This is the sprung bolt that holds an interior door shut and is pushed in by the strike as the door closes, 200,000 times in its life. Depths are behind the faceplate's front: it slides in an 18.3 mm sleeve and through an opening of the same size with a flat 5.15 mm from the axis, must stand out at least 10 mm, stops against a plate at 3 mm, and when drawn may travel 12.7 mm until its rear end, at rest at 11 mm, meets a rib. Parallel to the flat, a 4 mm steel puller with a 4.3 mm cross hole at 6.5 mm reaches into it as far as 2 mm, tapering from 17.6 to 9 mm wide; its spring pushes with 5 to 11 N, and forcing the lever on a jammed bolt pulls with 1 kN, or 2 kN partly drawn. It is seen, in damp rooms; 200,000 are needed a year.

Zinc, die cast, polished and chromed, gives the bevel, the flat and a hollow back in one shot. The bolt is 18 mm across and stands out 11.5 mm. Its bevel slopes at about 40° and is slightly crowned, so the strike pushes it in smoothly.

The flat, 5 mm from the axis, bears on the strike and keeps the bolt from turning in its opening. It ends in a shoulder 3 mm behind the front, which stops on the plate.

A core from the back keeps the walls even and makes room for the puller; the wall behind the flat is about 1.45 mm. A 4.6 mm slot takes the puller's wide part. A 4 mm hole is drilled across for a grooved pin.

At 2 kN the pin presses the thinner side with about 95 MPa, which zinc bears. The pin itself spans about 9 mm and is the weak link on a bolt jammed half drawn, so that case needs a test.

The part in FreeCAD (millimetres):

```python
"""Bolt."""

import FreeCAD as App
import Part
from FreeCAD import Vector
from math import radians, tan

PLAY = 0.15
DRAFT = 1
LONG_DRAFT = 0.6
FACE_T = 1
BACK_T = 1.2
CASE_R = 11
BOLT_R, BOLT_FLAT, THROW = 9, 5, 11.5
WELL_DEPTH = 0.8
BOLT_Z = -11
POCKET_HALF = 7
PIN_Z = -6.5
PIN_D = 4
SLIDE_T = 4
CASE_FRONT = -FACE_T - BACK_T - WELL_DEPTH


def slope(height, angle=DRAFT):
    return height * tan(radians(angle))


def pin(r, z0, z1, taper):
    """A round boss or core from z0 to z1, narrowing by the draft angle."""
    height = z1 - z0
    return Part.makeCone(r, r - slope(height, taper), height, Vector(0, 0, z0))


def bar(points, half):
    """A bar along X, from -half to half, with its section given as (y, z) points."""
    corners = [Vector(-half, y, z) for y, z in points]
    outline = Part.makePolygon(corners + corners[:1])
    return Part.Face(outline).extrude(Vector(2 * half, 0, 0))


def before_bevel(sunk=0):
    """All that lies before the bolt's bevel of 40 degrees, which is slightly crowned."""
    x = -BOLT_R - 1
    start = Vector(x, -BOLT_R - 1, -0.8 - sunk)
    end = Vector(x, BOLT_FLAT - 1, THROW - sunk)
    crown = Part.Arc(start, Vector(x, -3, 5.7 - sunk), end).toShape()
    rest = Part.makePolygon([
        end,
        Vector(x, BOLT_R + 1, THROW - sunk),
        Vector(x, BOLT_R + 1, 2 * THROW),
        Vector(x, -BOLT_R - 1, 2 * THROW),
        start,
    ])
    outline = Part.Wire([crown] + rest.Edges)
    return Part.Face(outline).extrude(Vector(2 * (BOLT_R + 1), 0, 0))


def pocket_outline(z):
    """The pocket's rounded rectangle at height z, drawn in by the draft."""
    corner_r = 4
    dx, dy = POCKET_HALF - corner_r, 9.2 / 2 - corner_r
    r = corner_r - slope(z - BOLT_Z)
    arcs = [
        Part.makeCircle(r, Vector(x, -0.9 + y, z), Vector(0, 0, 1), angle, angle + 90)
        for x, y, angle in [(dx, dy, 0), (-dx, dy, 90), (-dx, -dy, 180), (dx, -dy, 270)]
    ]
    edges = []
    for arc, following in zip(arcs, arcs[1:] + arcs[:1]):
        side = Part.LineSegment(arc.Vertexes[-1].Point, following.Vertexes[0].Point)
        edges += [arc, side.toShape()]
    return Part.Wire(edges)


def bolt_pocket():  # a core, and a slot across the back for the retractor's shoulders
    core = Part.makeLoft([pocket_outline(BOLT_Z), pocket_outline(6)], True, True)
    core = core.cut(before_bevel(4))
    slot_half = (SLIDE_T + 4 * PLAY) / 2
    slot_top = PIN_Z + 2
    top_half = slot_half - slope(slot_top - BOLT_Z)
    slot = bar([
        (-slot_half, BOLT_Z),
        (slot_half, BOLT_Z),
        (top_half, slot_top),
        (-top_half, slot_top),
    ], CASE_R)
    return core.fuse(slot).removeSplitter()


drilled = True

# the flat ends in a shoulder, which stops on the back plate
flat = bar([
    (BOLT_FLAT, CASE_FRONT),
    (CASE_R, CASE_FRONT),
    (CASE_R, THROW),
    (BOLT_FLAT - slope(THROW - CASE_FRONT, LONG_DRAFT), THROW),
], CASE_R)

bolt = (
    pin(BOLT_R, BOLT_Z, THROW, LONG_DRAFT)
    .cut(flat)
    .cut(before_bevel())
    .cut(bolt_pocket())
)
if drilled:
    bolt = bolt.cut(
        Part.makeCylinder(PIN_D / 2, 2 * CASE_R, Vector(0, -CASE_R, PIN_Z), Vector(0, 1, 0))
    )

result = bolt.removeSplitter()
Part.show(result)
```
